The sloping front of a mower's steel hood has two slanted windows, mirrored about the centreline. Each needs a dark, translucent pane behind it that keeps out rain and clippings.

- Window corners, given as distance down the slope from the hood's upper bend, then distance from the centreline: (104, 222), (165, 230), (245, 158), (170, 151) mm. Corner radius is 1.5 mm.
- The hood sheet is flat there, and its inner face is free for at least 9 mm along each window's sides and 20 mm around its corners.
- No fastener may show from outside.
- The pane carries no load beyond engine vibration and washing.
- 600 a year, with one part number for both sides if possible.

One part number is possible if the pane is flat and the same on both faces: turned over, it fits the mirrored window. A laser-cut blank of tinted acrylic meets that, with no mould needed for 600 a year.

The outline repeats the window 7 mm larger on every side. That border is the glue land against the hood's inner face. It hides the joint from outside, needs no screws and stays within the free sheet: 7 of 9 mm along the sides, and some 15 of 20 mm at the sharpest corner. The corners are rounded to 3 mm, because sharp acrylic corners chip in handling.

At 2 mm thick the pane is stiff enough across a window some 50 mm wide, where it carries only vibration and washing water.

The part in CadQuery (millimetres):

```python
"""Eye lens."""

import cadquery as cq

EYE_WINDOW = [(104, 222), (165, 230), (245, 158), (170, 151)]
LENS_T = 2
LAP = 9

lens = (
    cq.Workplane("XY")
    .workplane(offset=-LENS_T / 2)
    .polyline(EYE_WINDOW)
    .close()
    .offset2D(LAP - 2, "intersection")
    .extrude(LENS_T)
    .edges("|Z")
    .fillet(3)
)

result = lens
```
